- Two of these enclose a robot's lift column, one in front and one behind: 200 a year.
- Datum: the column's axis, and the top of the deck plate at height 0. A round ring of 204 mm sits on the column at 982.
- Inside stand a core, 136 wide at most, which reaches 94 mm ahead of the axis, and moving parts up to 44 mm behind it. On the core's right side two limit switches reach 79 mm from the axis, 18 mm ahead of it, at heights 43 and 951.
- The lift carriage reaches out left and right through the axis's plane, on ears 8 mm thick that travel between heights 124 and 957. The covers must leave them free.
- Outside, two plates ride with the carriage, with inner faces 128 mm from the axis. Fingers need 25 mm beside them.
- The foot is held by a ring bonded round it, the top by lugs bonded inside. A strip brush, stuck inside one edge of each cover, closes the gap to the other cover.
- Visible from all sides, wiped with disinfectant, and touched by hands but not loaded.

The carriage's ears split the column into a front and a rear half anyway. I make both halves the same, so one vacuum-forming tool serves 200 parts a year. The sheet is 4 mm ABS, about 2.5 mm after forming.

Each edge stops 5.8 mm short of the middle plane. That leaves an 11.6 mm slot, 1.8 mm clear on each side of an ear.

The section is a flattened oval, 103 mm deep in each half, which clears the core's front at 94. It is 169 mm wide at the foot, which clears the lower limit switch by 1.2 mm, and narrows to 154. In the last 100 mm only the sides flare out, to a round top of 206 mm that meets the ring. That is also the widest place, and it leaves exactly 25 mm to the moving plates.

The sides lean in by about 2° away from the open edge, so the part releases from its tool. It ends 0.4 mm short of deck plate and ring.

CAD program (FreeCAD, mm):

```python
"""Mast cover."""

import math
import FreeCAD as App
import Part
from FreeCAD import Vector

SEAM = 0.4
PIVOT_Z = 314
SPACER_H = 222
TOP_UNDER = PIVOT_Z + SPACER_H / 2
TOP_T = 6
PLATE_TOP = TOP_UNDER + TOP_T
MAST_R = 103
MAST_T = 2.55
MAST_GAP = 11.6
RING_Z = 1413
MAST_ROWS = [(PLATE_TOP, 84.5, 2.6), (1310, 77, 2.6), (1322, 77.5, 2.59), (1334, 78.5, 2.56), (1344, 81, 2.49), (1354, 85, 2.38), (1364, 91, 2.24), (1373, 97, 2.11), (1378, 101, 2.04), (1384, MAST_R, 2), (RING_Z - SEAM, MAST_R, 2)]  # height above the floor (the deck plate's top, the part's z = 0, lies at 431), half width, fullness


def polar(r, angle, centre=(0, 0)):
    return centre[0] + r * math.cos(math.radians(angle)), centre[1] + r * math.sin(math.radians(angle))


def mast_outline(z, half, n, inset=0, slope=0, seam=0):
    """Half of the mast's section, that far inside its skin, closed along y = seam."""
    a, b, lean = half - inset * math.hypot(1, slope), MAST_R - inset, 0.06 * (n - 2)
    points = []
    for k in range(25):
        c, s = polar(1, 2 + k * 176 / 24 + 2 * math.sin(k * math.pi / 12))
        r = (abs(c) ** n + s**n) ** (-1 / n)
        x, y = (r * c, b * r * s) if 0 < k < 24 else (math.copysign((1 - (seam / b) ** n) ** (1 / n), c), seam)
        points.append(Vector((a - lean * y) * x, y, z - PLATE_TOP))
    curve = Part.BSplineCurve()
    curve.interpolate(points)
    return Part.Wire([curve.toShape(), Part.LineSegment(points[-1], points[0]).toShape()])


def mast_outlines(inset=0, past=0, seam=0):
    rows = [(MAST_ROWS[0][0] - past, *MAST_ROWS[0][1:]), *MAST_ROWS[1:-1], (MAST_ROWS[-1][0] + past, *MAST_ROWS[-1][1:])]
    near = [(rows[max(k - 1, 0)], rows[min(k + 1, len(rows) - 1)]) for k in range(len(rows))]
    return [mast_outline(*row, inset, (b[1] - a[1]) / (b[0] - a[0]), seam) for row, (a, b) in zip(rows, near)]


def mast_body(inset=0, past=0, seam=0):
    """Half of the mast from the top plate up: a long taper, the flare of its sides, and the round top."""
    outlines = mast_outlines(inset, past, seam)
    loft = Part.makeLoft(outlines, True, True)
    # one flat face along the seam in place of a strip per row
    faces = [f for f in loft.Faces if f.CenterOfMass.y > seam + 1]
    right = [w.Vertexes[0].Point for w in outlines]
    left = [w.Vertexes[1].Point for w in outlines]
    faces.append(Part.Face(Part.makePolygon(right + left[::-1] + right[:1])))
    skin = Part.makeCompound(faces)
    skin.sewShape()
    return Part.makeSolid(skin)


def make_mast_cover():
    """Front and rear are alike."""
    cover = mast_body(seam=MAST_GAP / 2)
    cover = cover.cut(mast_body(MAST_T, past=1))
    return cover.cut(Part.makeBox(300, 200, SEAM + 5, Vector(-150, -50, -5)))


result = make_mast_cover()
Part.show(result)
```
